A pivoted bar across the front of a field robot makes its two rocker beams tilt in opposite senses. The bar parts in the middle for transport, and this is one half. Positions are from the pivot.

- Pivot: a vertical 12 mm pin. A bought flange bearing guides it, held on the arm's face by two M5 screws at ±21 mm along the arm.
- Link: an M8 ball stud, 600 mm along and 20 mm to one side.
- The opposite half lies flat against this one and points the other way. Two 8 mm detent pins lock them, 55 mm either side of the pivot, without play.
- In a hard stop the link brings 434 N across the arm in its own plane and 242 N vertically.
- Outdoors; 20 a year.

Two halves that overlap must be flat, so I cut the arm from 10 mm plate. It is about 68 mm wide near the pivot and tapers to 27 at the stud, following the bending moment. A tail reaches 79 mm past the pivot, so that both lock pins pass through both halves.

The worst section is at the centre hole, with 54 mm of width left. The lock pins stand upright and don't clamp, so the half that a vertical load pulls away from the other carries its whole moment to the pivot: 242 × 600 / 900 = 161 MPa. The load in the plane adds about 17 there, since the pins have passed half of its moment to the other half. At the lock pin, with 58 mm left, vertical load gives 242 × 545 / 967 = 136 MPa, and the load in the plane adds about 33. S355 takes it. The arm still bends visibly up and down, which is the price of a flat piece.

The lock holes are reamed to 8 mm, since play there would become play in the body's pitch. The centre hole is 14 mm, clear of the pin, because the flange bearing does the guiding.

The part in CadQuery (millimetres):

```python
"""Differential arm."""

import cadquery as cq

LINK_Y = 600
ARM_T = 10
ARM_W = 70
ARM_END_R = 13
ARM_TAIL_R = 24
ARM_SWEEP = 20
LOCK_PIN_Y = 55
LOCK_HOLE, STUD_HOLE = 8, 8.15  # the lock pins' holes are reamed H7
BAR_PIN_D = 12
FLANGE_BEARING_PITCH = 42

arm = (
    cq.Workplane("XY")
    .polyline([
        (ARM_W / 2, 0),
        (ARM_END_R - ARM_SWEEP, LINK_Y + ARM_END_R),
        (-ARM_END_R - ARM_SWEEP, LINK_Y + ARM_END_R),
        (-ARM_W / 2, 0),
        (-ARM_TAIL_R, -LOCK_PIN_Y - ARM_TAIL_R),
        (ARM_TAIL_R, -LOCK_PIN_Y - ARM_TAIL_R),
    ])
    .close()
    .extrude(ARM_T)
)
arm = arm.edges("|Z and (not >Y) and (not <Y)").fillet(200)
arm = arm.edges("|Z and >Y").fillet(ARM_END_R - 1)
arm = arm.edges("|Z and <Y").fillet(ARM_TAIL_R - 2)

top = arm.faces(">Z").workplane(origin=(0, 0, ARM_T)).tag("top")
arm = (
    top.hole(BAR_PIN_D + 2)
    .workplaneFromTagged("top")
    .pushPoints([(0, side * LOCK_PIN_Y) for side in (-1, 1)])
    .hole(LOCK_HOLE)
    .workplaneFromTagged("top")
    .pushPoints([(-ARM_SWEEP, LINK_Y)])
    .hole(STUD_HOLE)
    .workplaneFromTagged("top")
    .pushPoints([(0, side * FLANGE_BEARING_PITCH / 2) for side in (-1, 1)])
    .hole(5)
)

result = arm
```
